- Closes the drain of a vacuum pump's oil filler. The user pulls it out by hand after taking off a screw cap.
- Datum: the face of the drain's mouth; "out" is away from the bore.
- Mouth: bore 11.2 mm, with a seat of 16.2 mm diameter and 1.5 mm depth for an O-ring 11 × 2. The flat face round the seat reaches 18.6 mm diameter.
- Screw cap: its inner face stops 2.5 mm out, and its outer face is 5 mm out. It has a 10.5 mm hole in the middle and 20.4 mm of room inside.
- The O-ring needs 20 to 28% squeeze, however hard the cap is tightened.
- Load: 1 bar from outside, about 20 N, plus the cap's pressure.
- Oil, and warmth from the boiler nearby.
- 300 a year.

The squeeze must not depend on the user's hand, so metal meets metal. A collar of 18.2 mm diameter lands on the mouth's face outside the seat and closes it to 1.5 mm. The 2 mm cord is then squeezed by a quarter. The collar is 2.5 mm thick, which fills the space under the cap.

A spigot of 11 mm carries the O-ring and reaches 6 mm into the bore with 0.1 mm of play all round. Its last 1.5 mm taper, so it finds the hole.

Outward, a 10 mm neck passes through the cap's hole and keeps the cap centred. It ends in a 6.35 mm handle that stands 15 mm out, 10 mm beyond the cap, enough for two fingers.

Every face is round, so the plug is turned from stainless bar. The spigot and the collar's sealing face are cut together, which keeps them square to each other.

The part in OpenSCAD (millimetres):

```openscad
// Drain plug.

$fn = 96;

ROD_D = 6.35;
SEAL_D = 11;
PLUG_IN = 6;
COLLAR = 2.5;
COLLAR_D = 18.2;
PLUG_NECK = 10;
PLUG_NECK_H = 9;
PLUG_OUT = 15;
PLUG = [
    [ROD_D / 2, PLUG_NECK_H],
    [PLUG_NECK / 2 - 0.5, PLUG_NECK_H],
    [PLUG_NECK / 2, PLUG_NECK_H - 0.5],
    [PLUG_NECK / 2, COLLAR],
    [COLLAR_D / 2, COLLAR],
    [COLLAR_D / 2, 0],
    [SEAL_D / 2, 0],
    [SEAL_D / 2, 1.5 - PLUG_IN],
    [SEAL_D / 2 - 0.6, -PLUG_IN]
];

// The section of a plug whose handle stands so far out.
function plug(out) = concat(
    [[ROD_D / 2 - 0.5, out], [ROD_D / 2, out - 0.5]],
    PLUG
);

rotate_extrude()
    polygon(concat(plug(PLUG_OUT), [[0, -PLUG_IN], [0, PLUG_OUT]]));
```
